When a bending punch folds a bracket's leg down, it is pushed outwards with up to 6 kN, and this block has to stop it. Take x along the strip from the bend station, y outwards from the strip's centre line and z up from the die shoe. The punch is 40 mm wide with its back at y = 51.985, and it comes down to z = 44; the die face is at z = 60. A 16 mm guide pin runs at (0, 113) in a bronze bush, 22 outside and 40 long, which this block holds. The shoe offers M10 threads at (-20, 75) and (20, 131), and 10 mm dowel holes at (20, 75) and (-20, 131). There is room for x within ±60 and y up to 155. Each die has one on either side of the strip, so 24 a year.

The punch rubs on this block at every stroke, so it is O1, milled, hardened to 56 HRC, then ground on the rubbing face and on top and bottom.

The face stands at y = 52.03, which leaves the punch 0.045 mm before it is backed. At 70 mm the block is wider than the 40 mm punch, and it is 60 high, level with the die face. A 1 mm chamfer round the top leads the punch in.

Two 10 mm dowels take the thrust: 6,000 N over 2 x 78.5 mm² is 38 MPa in shear. They sit on the opposite diagonal to the M10 screws, which spreads both pairs over the block. The screw heads are sunk 15 mm, clear of whatever comes down on top.

The bush bore is 22 mm and goes right through, so it can be jig-ground together with the dowel holes after hardening.

CAD program (build123d, mm):

```python
"""Heel block."""

from build123d import *

def pairs(*spots):
    """Each spot, and its twin across the strip's centre line."""
    return [(x, side * y) for x, y in spots for side in (-1, 1)]


def around(centres, spots):
    return [(cx + x, cy + y) for cx, cy in centres for x, y in spots]


def rect(x0, x1, y0, y1):
    return [(x0, y0), (x1, y0), (x1, y1), (x0, y1)]


CLEAR = {6: 6.6, 8: 9, 10: 11}
CBORE = {6: 11, 8: 15, 10: 18}
FIT = 0.03
SINK = 15  # counterbores of the M10 screws
PITCH = 50
X_PIERCE = 115
X_NOTCH, X_TRIM, X_PREBEND, X_BEND, X_PART = (X_PIERCE - n * PITCH for n in (1.5, 2.5, 4, 5, 5.5))
CENTRE_D, LEG_D, LEG_Y = 13, 10, 40  # the bracket's holes; the centre one takes the pilots
HEEL_Y = 52
CENTRE_HOLE, LEG_HOLES = [(X_PIERCE, 0)], pairs((X_PIERCE, LEG_Y))
PIERCED = [(CENTRE_D, CENTRE_HOLE), (LEG_D, LEG_HOLES)]
PARTING_SCREW = [(-188, 0)]
CUT_W = 290
PLATE_CORNER, PLATE_EDGE = 3, 1
DIE_BACKING_T = 18
DIE_T = 42
FACE_H = DIE_BACKING_T + DIE_T
PIN_D = 16
INNER_BUSH_D = 22
CUT = dict(screws=pairs((-47, 81), (73, 109), (197, 87)), dowels=pairs((-27, 86), (174, 87)),
           bolts=pairs((32, 109)) + [(113, -109), (102, 109)],
           slots=[], pins=pairs((-42, 125), (142, 125)), pilots=[(X_PIERCE - n * PITCH, 0) for n in (1, 3)])
CUT["pockets"] = CUT["bolts"] + pairs((-8, 114), (26, 70), (66, 76), (138, 78))
PAD_BOLT, PAD_BOLT_PITCH = (-136, 78), 36  # two springs of the pad share one slot
FORM = dict(screws=pairs((-188, 122), (-84, 122)), dowels=pairs((-163, 122), (-109, 122)),
            bolts=pairs(*around([PAD_BOLT], [(-PAD_BOLT_PITCH / 2, 0), (PAD_BOLT_PITCH / 2, 0)])),
            pockets=[], slots=pairs(PAD_BOLT), pins=pairs((X_BEND, 113)), pilots=[(X_BEND, 0)])
NOTCH_SCREWS, TRIM_SCREWS = [(X_NOTCH, 24)], [(-29, 56), (-3, 56)]
BENDER_SCREWS = [(-14, 37.5), (14, 37.5)]
CUT["punch_screws"] = pairs(*NOTCH_SCREWS, *TRIM_SCREWS)
FORM["punch_screws"] = pairs(*around([(X_PREBEND, 0), (X_BEND, 0)], BENDER_SCREWS)) + PARTING_SCREW
PLATE_SCREWS, PLATE_DOWELS, BOLTS, PUNCH_SCREWS, PINS, PILOTS = (
    CUT[key] + FORM[key] for key in ("screws", "dowels", "bolts", "punch_screws", "pins", "pilots"))
SHEDDERS = PILOTS[1:]
SHEDDER_D = 19
for tools in (CUT, FORM):  # size and places of the bores that hold the headed tools, and of those that guide them in the stripper
    tools["shedders"] = [p for p in tools["pilots"] if p in SHEDDERS]
    tools["pressed"] = [(PIN_D, tools["pins"]), (CENTRE_D, tools["pilots"])]
    tools["guides"] = [(INNER_BUSH_D, tools["pins"]), (SHEDDER_D, tools["shedders"])]
CUT["guides"] += [*PIERCED, (CENTRE_D, PILOTS[:1])]
HEEL_L, HEEL_PIN = 70, [(0, FORM["pins"][1][1])]
HEEL_SCREWS, HEEL_DOWELS = [(-20, 75), (20, 131)], [(20, 75), (-20, 131)]


def outline(points, radius=0, grow=0):
    """A polygon, grown or shrunk all round, with rounded corners."""
    with BuildSketch() as sketch:
        Polygon(*points, align=None)
        if grow:
            offset(amount=grow, kind=Kind.INTERSECTION)
        if radius:
            fillet(sketch.vertices(), radius + grow)
    return sketch.sketch


def holes(spots, d, z, depth):
    """Upright holes from level z: upward, or downward if the depth is negative."""
    with Locations(*[(x, y, z + depth / 2) for x, y in spots]):
        Cylinder(d / 2, abs(depth), mode=Mode.SUBTRACT)


def sunk(spots, m, top, depth):
    """Through holes for socket screws, counterbored from above."""
    holes(spots, CLEAR[m], 0, top)
    holes(spots, CBORE[m], top, -depth)


def heel_plan(face=HEEL_Y + FIT):
    with BuildSketch() as sketch:
        add(outline(rect(-HEEL_L / 2, HEEL_L / 2, face, CUT_W / 2)))
        chamfer(sketch.vertices().group_by(Axis.Y)[-1], PLATE_CORNER)
    return sketch.sketch


with BuildPart() as part:
    extrude(heel_plan(), FACE_H)
    chamfer(part.edges().group_by(Axis.Z)[-1], PLATE_EDGE)  # leads the bend punch in
    sunk(HEEL_SCREWS, 10, FACE_H, SINK)
    holes(HEEL_DOWELS, 10, 0, FACE_H)
    holes(HEEL_PIN, INNER_BUSH_D, 0, FACE_H)

result = part.part
```
